Each foot of a 220 g walking robot stands on one of these plates. Datum: the hip axis, a vertical line; the two legs are 38 mm apart.

- The foot's bracket is stuck on top with a patch of foam tape, 18 mm wide, 16 mm long and 1 mm thick. The bracket covers an area 20 mm wide, centred on the axis, from 4 to 23 mm ahead of it. Two 1 mm pins through bracket and plate set it straight. They stand 13.8 mm ahead of the axis, one 3.75 mm toward the other leg and one 5.75 mm away from it.
- The robot must stand steadily and push itself over with the foot's outer edge, at up to 2.2 N.
- Both hips swivel together by up to 25°, and the feet must not touch.
- Builders want somewhere to mount small circuits of their own, with parts at 2.54 mm pitch.
- One shape for left and right; 2,000 a year; flat tables, indoors.

A flat, stiff plate that also takes 2.54 mm parts is a bare circuit board, so I use FR4, 1.6 mm thick, etched and drilled with nothing placed on it.

It measures 46.5 × 58 mm. The inner edge is 14.5 mm from the axis, so with both hips at 25° the feet keep 38 × cos 25° − 29 = 5.4 mm between them. The outer edge is 32 mm away and gives the push its lever. Toe and heel reach 41 mm ahead of the axis and 17 mm behind.

The panel is laid out as six boards, three by two, each 15.5 × 29 mm with 35 holes of 1 mm: 34 in four columns at 2.54 mm pitch, and one in a corner. Shallow V-scores, 0.3 mm deep, mark the boards. Pins must be cut flush underneath. The hole columns are symmetrical about the middle, so the bracket's pins find holes on either foot.

An edge push of 2.2 N, 22 mm from the bracket, bends the drilled plate at about 3 MPa.

The model, in build123d:

```python
"""Sole. The origin is the middle of the underside, and the toe points to -Y.

The hip axis stands at y = 12, and at x = -8.75 on the left foot or 8.75 on the right.
"""

from build123d import *

PCB_T = 1.6
PIN_PITCH = 2.54
PIN_HOLE = 1
TILE_W = 15.5
TILE_L = 29
TILES = (3, 2)
SOLE_W = TILES[0] * TILE_W
SOLE_L = TILES[1] * TILE_L
SCORE_W = 0.6  # the V-scores between the tiles, 90 degrees; the board machine only marks them
TILE_ROWS = ((-5.5, 8), (-3, 10), (3, 5), (5.5, 11))  # each row's place across the tile, and its holes
TILE_FIRST = -5 * PIN_PITCH
TILE_LONE = (-5.5, 12)  # the single pad in the corner


def tile_centres():
    return [((i - (TILES[0] - 1) / 2) * TILE_W, (j - (TILES[1] - 1) / 2) * TILE_L) for i in range(TILES[0]) for j in range(TILES[1])]


def tile_holes():
    return [(x, -TILE_FIRST - k * PIN_PITCH) for x, count in TILE_ROWS for k in range(count)] + [(TILE_LONE[0], -TILE_LONE[1])]


def score_lines():
    """Where the tiles meet, along x and along y."""
    return [[(k - count / 2) * size for k in range(1, count)] for count, size in zip(TILES, (TILE_W, TILE_L))]


with BuildPart() as sole:
    with BuildSketch():
        Rectangle(SOLE_W, SOLE_L)
        with Locations(*tile_centres()), Locations(*tile_holes()):
            Circle(PIN_HOLE / 2, mode=Mode.SUBTRACT)
    extrude(amount=PCB_T)
    for plane, places in zip((Plane.XZ, Plane.YZ), score_lines()):
        with BuildSketch(plane):
            with Locations(*[(at, PCB_T) for at in places]):
                RegularPolygon(SCORE_W / 2, 4)
        extrude(amount=SOLE_L, both=True, mode=Mode.SUBTRACT)

result = sole.part
```
